Please design the outer segment of a prosthetic thumb, 600 a year. Datum: its hinge axis; "up" is toward the tip, "back" is the nail side.

- It hinges on the thumb's frame, whose head is 11.0 mm wide and rounded to 4.2 mm about the axis. A slot 2.5 mm wide splits the head in the middle, open to the gripping side, the back and the top. The axle is 4 mm, with 6.4 mm heads that clamp over 18.4 mm.
- A push link, 5 mm wide with a 2.5 mm slot in its end, drives it through a 2 mm pin 6.4 mm to the back and 4 mm below the axis. The pin's head is 3.2 mm across, and it goes in from the side.
- A rubber pad covers the gripping side from 8 mm upward.

The segment swings through 51°. A full grip puts 48 N on the pad, 22 mm up, and the link then pushes with 141 N. A glove leaves 34 mm above the axis and 22 mm of width. Mass counts here.

Light weight and a thin, loaded lever point to aluminium 7075-T6. At 600 a year it is milled from bar, then painted.

Two ears straddle the frame in a fork 11.2 mm wide. The fork's floor lies 5.2 mm above the axis, which clears the rounded head by 1 mm through the whole swing. Flat seats 18.4 mm apart take the axle's heads.

The push link acts on a lever 2.3 mm thick that hangs from the fork's floor into the link's slot. The lever passes 3.4 mm from the axis, within the head's 4.2 mm, so it swings in the head's slot too, with 0.1 mm to spare on each side. At its root, 9.2 mm above the pin, 141 N gives about 120 MPa, against a yield near 500. A scallop of 3.5 mm in each ear lets the pin's head pass from the side.

The gripping side is cut away in straight facets, which gives the rubber pad a broad face to bond to. The rest is a rounded body, 20 mm wide at most and ending 30 mm above the axis, with a shallow panel sunk in each flank.

CAD program (CadQuery, mm):

```python
"""Thumb tip."""

import math
import cadquery as cq

PIN_RUN = 2.03
AXLE_D = 4
THUMB_PIN_HEAD = (3.2, 0.6)
LUG_W = 2.4
TIP_PIN = (6.4, -4)
LEG_R = 4.2
FRAME_HEAD_W = 11
THUMB_GRIP = 18.4
TIP_ROWS = [(-7, -7.8, 8, 9.5), (2, -7.8, 7.8, 9.7), (10, -7.6, 7.2, 10), (19, -6.8, 6.6, 9.7), (30.3, -5.8, 6.2, 8.6)]
TIP_EAR_R, TIP_FORK, TIP_PAD = 5.4, LEG_R + 1, ((-12, 8), (-4, 8), (-1.6, 22), (4.6, 33), (-12, 33))
THUMB_PIN_WAY = THUMB_PIN_HEAD[0] + 0.3  # a scallop in each ear lets the clevis's pin pass
PANEL_X, PANEL = 9, ((-2, 8.5), (2.4, 10.5), (3.6, 17.5), (-0.8, 15.5))
SIDE = "YZ"


def hull(a, ra, b, rb):
    """The outline of a belt round two circles."""
    way = math.atan2(b[1] - a[1], b[0] - a[0])
    turn = math.acos((ra - rb) / math.dist(a, b))

    def on(centre, radius, t):
        return (centre[0] + radius * math.cos(t), centre[1] + radius * math.sin(t))

    return (
        cq.Workplane(SIDE)
        .moveTo(*on(a, ra, way + turn))
        .threePointArc(on(a, ra, way + math.pi), on(a, ra, way - turn))
        .lineTo(*on(b, rb, way - turn))
        .threePointArc(on(b, rb, way), on(b, rb, way + turn))
        .close()
    )


def section(row, slope, full, count=16):
    """The outline across Z: two halves of a full ellipse that lean in from the middle by slope, the draft."""
    z, y0, y1, w = row
    y, half, edges = (y0 + y1) / 2, (y1 - y0) / 2, []
    for high in (-w, w):
        lean, fine = min(slope * w, 0.6 * half), []
        for k in range(401):
            c = math.cos(k * math.pi / 400)
            rise = math.sin(k * math.pi / 400) ** (2 / full) if 0 < k < 400 else 0
            u = math.copysign(abs(c) ** (2 / full), c)
            fine.append(cq.Vector(high * rise, y + (half - lean * rise) * u, z))
        run = [0]
        for a, b in zip(fine, fine[1:]):
            run.append(run[-1] + (b - a).Length)
        points, i = [fine[0]], 0
        for k in range(1, count):
            s = run[-1] * k / count
            while run[i + 1] <= s:
                i += 1
            points.append(fine[i] + (fine[i + 1] - fine[i]) * ((s - run[i]) / (run[i + 1] - run[i])))
        points.append(fine[-1])
        ways = [cq.Vector(sign * high, -lean, 0).normalized() * (run[-1] / count) for sign in (1, -1)]
        edges.append(cq.Edge.makeSpline(points, tangents=ways, parameters=list(range(count + 1)), scale=False))
    return cq.Wire.assembleEdges(edges)


def even(rows, count):
    """Rows at even steps, on curves that pass through the given ones and never overshoot them."""
    steps = [math.hypot(b[0] - a[0], max(abs(v - u) for u, v in zip(a[1:], b[1:]))) for a, b in zip(rows, rows[1:])]
    rates = [[(v - u) / h for u, v in zip(a, b)] for a, b, h in zip(rows, rows[1:], steps)]
    slopes = [rates[0], *([2 * p * q / (p + q) if p * q > 0 else 0 for p, q in zip(a, b)] for a, b in zip(rates, rates[1:])), rates[-1]]
    out = []
    for i in range(count):
        s, k = i * sum(steps) / (count - 1), 0
        while k < len(steps) - 1 and s > steps[k]:
            s, k = s - steps[k], k + 1
        t, h = s / steps[k], steps[k]
        out.append([(1 + 2 * t) * (1 - t) ** 2 * a + t * (1 - t) ** 2 * h * p + t * t * (3 - 2 * t) * b + t * t * (t - 1) * h * q
                    for a, b, p, q in zip(rows[k], rows[k + 1], slopes[k], slopes[k + 1])])
    return out


def neighbours(rows):
    return [(rows[max(k - 1, 0)], rows[min(k + 1, len(rows) - 1)]) for k in range(len(rows))]


def digit(rows, full, dome):
    """A finger's or the thumb's body through rows (z, y0, y1, half width). dome closes the far end."""
    *rows, (z, y0, y1, w) = rows
    y, half = (y0 + y1) / 2, (y1 - y0) / 2
    rows += [(z - dome * (1 - math.sqrt(1 - f * f)), y - half * f, y + half * f, w * f)
             for f in (1, 0.99, 0.97, 0.93, 0.87, 0.8, 0.7, 0.6, 0.5, 0.4, 0.3, 0.2, 0.12)]
    rows = even(rows, 28)
    steep = [min(math.hypot(1, max(abs(b[1] - a[1]), abs(b[2] - a[2])) / (b[0] - a[0])), 4) for a, b in neighbours(rows)]
    return cq.Solid.makeLoft([section(r, math.tan(math.radians(1.5)) * s, full) for r, s in zip(rows, steep)])


def cross_hole(p, d, length=30):
    return cq.Workplane(SIDE).center(*p).circle(d / 2).extrude(length / 2, both=True)


tip = (
    cq.Workplane(SIDE)
    .polyline([(0, 0), (-4.6, 2), (-12, 8), (-12, 34), (12, 34), (12, -1), (3, -4.4)])
    .close()
    .extrude(14, both=True)
    .union(cq.Workplane(SIDE).circle(TIP_EAR_R).extrude(14, both=True))
    .cut(cq.Workplane(SIDE).polyline(TIP_PAD).close().extrude(14, both=True))
    .intersect(cq.Workplane(obj=digit(TIP_ROWS, 2.8, dome=9)))
)
tip = tip.cut(cq.Workplane("XY").box(FRAME_HEAD_W + 0.2, 60, 20).translate((0, 0, TIP_FORK - 10)))
tip = tip.cut(cross_hole(TIP_PIN, THUMB_PIN_WAY))

# the lever on which the clevis pushes
tip = tip.union(hull(TIP_PIN, 2.2, (4.6, 7), 2.4).extrude(LUG_W / 2 - 0.05, both=True))

# a sunk panel in each flank
panel = cq.Workplane(SIDE).workplane(offset=PANEL_X).polyline(PANEL).close().extrude(3).edges("|X").fillet(1)
tip = tip.cut(panel).cut(panel.mirror("YZ"))

grip = cq.Workplane(SIDE).workplane(offset=THUMB_GRIP / 2).circle(7 / 2).extrude(2)
tip = (
    tip.cut(cross_hole((0, 0), AXLE_D))
    .cut(cross_hole(TIP_PIN, PIN_RUN))
    .cut(grip)
    .cut(grip.mirror("YZ"))
)

result = tip
```
